A latch in a burn-in socket is wedged shut against this fixed cross pin, whose ends also keep a sliding cover on. Datum: middle of the socket's width, y along the pin, mm.

- Base: bores Ø1.04 in line, in moulded PEI. The pin is pushed in from the -y side and must stay put. The wall it enters first spans y -11.4 to -9.9.
- Latch: 4 wide at y 0, slot 1.12 wide, pressing with up to 24 N. The nearest supports are 4.3 apart.
- Cover: side skirts from y ±11.8 to ±13, with slots 1.2 wide that stop on the pin. Nothing may stand out beyond them.
- Oven air from -55 to 150 °C, and one wash after soldering.
- 40,000 a year.

Stainless steel 304 needs no plating to survive the wash and the oven. Each shaft is cut from 1.0 mm wire, a stock size that slips through the 1.04 mm bores. Its ends are turned, and its knurl is rolled, which raises the crests above the wire.

Under the latch it is a short beam: 24 × 4.3 / 8 = 12.9 N·mm, which on a 1 mm round gives about 130 MPa. That is modest for drawn wire.

At 26 mm long the shaft ends flush with both skirts, so it fills their slots without standing out.

Only a short knurl holds it, 1.12 mm over the crests, from 22.9 to 24.3 mm behind the leading end. This places it in the first wall, y -9.9 to -11.3. The rest of the shaft has already slipped through by then, so the knurl scrapes no other bore.

The leading end tapers to 0.6 mm over 0.4 mm, to find the latch's slot and the far bores. The trailing end has a 0.1 mm chamfer.

The model, in FreeCAD:

```python
"""Shaft, drawn upright on its leading end: z 0 is y 13 in the socket, and z runs toward -y."""

import FreeCAD as App
import Part
from FreeCAD import Vector

WIDTH = 26
PIN_D, PIN_CHAMFER = 1, 0.1
KNURL_D = 1.12
PILOT_D = 0.6
PILOT_L = 0.4
SHAFT_KNURL = (22.9, 24.3)
SHAFT_L = WIDTH


def pin_profile(length, knurl):
    """Corners (radius, height) from the pilot to the trailing end; the knurl is drawn over its crests."""
    r, crest, (start, end) = PIN_D / 2, KNURL_D / 2, knurl
    return [(0, 0), (PILOT_D / 2, 0), (r, PILOT_L), (r, start), (crest, start + PIN_CHAMFER),
            (crest, end - PIN_CHAMFER), (r, end), (r, length - PIN_CHAMFER), (r - PIN_CHAMFER, length), (0, length)]


length = SHAFT_L
knurl = SHAFT_KNURL

points = [Vector(r, 0, z) for r, z in pin_profile(length, knurl)]
profile = Part.Face(Part.makePolygon(points + points[:1]))
rod = profile.revolve(Vector(0, 0, 0), Vector(0, 0, 1), 360)

result = rod
Part.show(result)
```
